Design the terminal through which an RF matching box feeds a plasma chamber's electrode. It joins a copper strap inside the box to the electrode's screw below.

Heights are above the upper face of the earthed base, on the axis of its 80 mm opening.

- Current: 55 A rms at 13.56 MHz, continuous, at up to 4.7 kV peak to the base.
- Insulator: PTFE, with a hexagonal pocket open downward from 15 to 23 mm, 30.2 mm across flats, its corners rounded to 2.1 mm radius. A 16.0 mm hole continues to the insulator's top at 29 mm. The terminal must stay in place by itself before the strap is fitted.
- Strap: lies level with its underside at 29.3 mm; its M6 screw reaches 9.4 mm below that.
- Electrode: an M6 screw from below, on the axis. The fitter must be able to hold the terminal with a spanner.
- Room: nothing below 0 mm.
- Clean room air, 5 to 40 C.
- Make 400 a year.

Two M6 screws are tightened in this terminal from opposite ends, so it needs flats for the pocket and for a spanner. I therefore start from 30 mm hexagon bar in free-cutting brass, which gives them without milling.

The hexagon is 21 mm long. Its upper 8 mm fill the insulator's pocket, and the 13 mm below take a box spanner through the opening. It ends 2 mm above the base. The corners are turned to 34 mm, as sharp ones would measure 34.6 mm and foul the pocket's rounded corners. This also leaves 23 mm to the edge of the opening.

The shank is turned to 16.08 mm, a light press in the 16.0 mm hole. It stands 0.3 mm proud of the insulator, so the strap is clamped on metal.

One M6 thread runs through all 27.3 mm. The strap's screw uses 9.4 mm, which leaves about 18 mm for the electrode's.

The RF current flows only in the skin, and brass conducts far worse than silver, so the stud is silver plated.

The part in build123d (millimetres):

```python
"""Output stud. The hexagon sits in the insulator's pocket, and takes a spanner below it.
Here z = 0 is the pocket's mouth, 15 mm above the base's upper face."""

from build123d import *

CUP_ROOF = 14
STUD_D, STUD_GRIP, STUD_FLATS, STUD_COLLAR, STUD_COLLAR_H = 16, 0.08, 30, 34, 13
POCKET = 8
STUD_SHANK = CUP_ROOF + 0.3


def disc(d, z0, z1, mode=Mode.ADD):
    with Locations((0, 0, (z0 + z1) / 2)):
        Cylinder(d / 2, z1 - z0, mode=mode)


def hexagon(flats, z0, z1, mode=Mode.ADD):
    with BuildSketch(Plane.XY.offset(z0)) as outline:
        RegularPolygon(flats / 2, 6, major_radius=False)
    extrude(outline.sketch, z1 - z0, mode=mode)


with BuildPart() as part:
    hexagon(STUD_FLATS, -STUD_COLLAR_H, POCKET)
    disc(STUD_COLLAR, -STUD_COLLAR_H, POCKET, Mode.INTERSECT)
    disc(STUD_D + STUD_GRIP, 0, STUD_SHANK)
    Hole(6 / 2)  # M6 through: the strap's screw above, the chamber's below

result = part.part
```
